The big side wheels of this toy robot are hollow, so that lamps on the body can shine through them. Your piece closes a wheel's inner side and completes its tread.

Take the body's end face as zero and measure outward along the axle. The body is a drum of 34 mm radius; its end face falls back by 0.6 mm toward top and bottom, and its edge is rounded by 2 mm. The wheel's outer half, in black ABS, starts at 7.6 mm with a tread radius of 41 mm; inside its edge is a rebate of 40.3 mm radius, 1.1 mm deep. The lamps' light leaves the drum within 24 mm of the axle.

The wheel idles at about 45 rpm, can rise 0.75 mm and float 0.2 mm endways, and must never rub on the drum. Its axle's play also lets it lean by 1.9 degrees, with its top or its bottom outward. It carries almost no weight but gets dropped. No gap wider than 2.5 mm may show the inside. 200,000 a year.

A ring does the job: the middle has to stay open for the light. It carries the tread on from 41 mm radius, turns a 5 mm rounded corner and ends in a flat inner edge.

With the wheel upright and centred, that edge stands at least 0.9 mm off the drum. Float takes 0.2 mm of this and lean up to 1.1 mm, but the lean is greatest at top and bottom, where the drum falls back, so nearly 0.2 mm still stays clear. Its hole has 26 mm radius, so it overlaps the drum by 8 mm, or by 7.25 mm where the wheel has risen. While the wheel is upright and centred, all that stays open is a slit of 0.9 to 1.4 mm, widest at top and bottom, and the light at 24 mm passes freely.

The 2.5 mm limit sets the size of the hole. A hole of 32.8 mm radius would just cover the drum's edge, but when the wheel leans and floats outward, its slit opens to 2.9 mm at top or bottom. Nearer the axle the lean and the drum's fall both count for less, and at 26 mm the slit stays within 0.9 + 0.2 + 0.88 + 0.45 = 2.43 mm.

A spigot 1.0 mm long and 0.8 mm thick enters the outer half's rebate with 0.05 mm clearance. It centres the ring and gives the cement a face. The ring is black ABS like the outer half, so solvent cement bonds them and the joint hardly shows.

The wall is 1.35 to 1.55 mm elsewhere. The mould parts at the crown of the tread, and nothing is undercut.

The part in CadQuery (millimetres):

```python
"""Wheel back. The axle is the x axis, outward is +x, and the drum's end face lies at x = 40.4."""

import cadquery as cq

WHEEL_WALL = 1.35
LIP_H = 1.0
HOLE_R = 26  # keeps the slit along the drum under 2.5 mm when the wheel leans and floats outward
DRUM_HALF_L = 40.4
WHEEL_GAP = 0.9
WHEEL_R = 41
WHEEL_SEAM_X = 48

x, face = WHEEL_SEAM_X, DRUM_HALF_L + WHEEL_GAP
outer_corner = (face + 0.7, WHEEL_R - 0.2)
inner_corner = (face + 0.7 + WHEEL_WALL, WHEEL_R - 0.25 - WHEEL_WALL)

profile = (
    cq.Sketch()
    .polygon([
        (x, WHEEL_R),
        outer_corner,
        (face + 0.5, 35.6),
        (face, 35.3),
        (face, HOLE_R),
        (face + WHEEL_WALL, HOLE_R),
        (face + WHEEL_WALL, 34.3),
        (face + 0.5 + WHEEL_WALL, 34.6),
        inner_corner,
        (x + LIP_H, WHEEL_R - 0.2 - WHEEL_WALL),
        (x + LIP_H, WHEEL_R - 0.75),
        (x, WHEEL_R - 0.75),
        (x, WHEEL_R),
    ])
    .vertices(cq.selectors.NearestToPointSelector((*outer_corner, 0)))
    .fillet(5)
    .reset()
    .vertices(cq.selectors.NearestToPointSelector((*inner_corner, 0)))
    .fillet(3.6)
    .reset()
)

ring = cq.Workplane("XY").placeSketch(profile).revolve(360, (0, 0, 0), (1, 0, 0))

result = ring
```
